The frame of a mobile robot is a stack of three horizontal plates. Spacers hold each pair of plates apart, four to a level, and carry the tall lamp column above.

- Distance between the plates' faces: 206 mm, the same on both levels
- Plates 5 or 6 mm thick with 6.6 mm holes; M6 × 16 screws enter from outside, at both ends, on the spacer's axis
- Load on one spacer, from a push at the robot's head: 400 N along it, pulling or pressing, with 20 N sideways
- A neighbouring block stands 11 mm from the axis at the lower level; the sheet-metal feet of the battery tray (lower level) and the equipment bridge (upper level) end 9 mm from it
- The plates must end up parallel
- Indoors, dry, no finish needed for looks
- 2,400 a year, all interchangeable

At 2,400 a year the simplest form wins: a length of round bar with a thread in each end. I saw it from bright 6061-T6 bar, then face, chamfer and tap both ends. Facing sets the 206 mm length, which keeps the plates parallel.

The diameter is 16 mm. Its 8 mm radius clears the sheet-metal feet at 9 mm by 1 mm and the block at 11 mm by 3 mm, and leaves 5 mm of wall round the M6 thread. An 18 mm bar would touch the feet. Along the post, 400 N on about 173 mm² is 2.3 MPa. Sideways, 20 N over half the length bends it with 2,060 N mm, about 5 MPa. Strength is no issue; the seat is what matters, and a 15 mm flat face stands well over the 6.6 mm holes.

The threads are 14 mm deep. A 16 mm screw enters 10 mm through the thicker plate and 11 through the thinner, so it never bottoms. Both ends are alike, so the post cannot be fitted wrongly.

The part in build123d (millimetres):

```python
"""Post."""

from build123d import *

UP = (Align.CENTER, Align.CENTER, Align.MIN)
CORE = {3: 2.5, 4: 3.3, 5: 4.2, 6: 5, 8: 6.8}  # tap drills
PITCH = {3: 0.5, 4: 0.7, 5: 0.8, 6: 1, 8: 1.25}
LEAD_IN = 0.5
POST_D, POST_L, POST_THREAD = 16, 206, 14


def blind_taps(part, places, size, depth):
    """Blind tapped holes: the thread, and three pitches of core drill under it."""
    core = CORE[size]
    with BuildPart() as tapped:
        add(part)
        with Locations(*places):
            Hole(size / 2, depth)
            Hole(core / 2, depth + 3 * PITCH[size])
    return tapped.part


def both_ends(length):
    return [Pos(0, 0, length), Rot(180, 0, 0)]


d = POST_D
length = POST_L

with BuildPart() as bar:
    Cylinder(d / 2, length, align=UP)
    chamfer(bar.edges().filter_by(GeomType.CIRCLE), LEAD_IN)

result = blind_taps(bar.part, both_ends(length), 6, POST_THREAD)
```
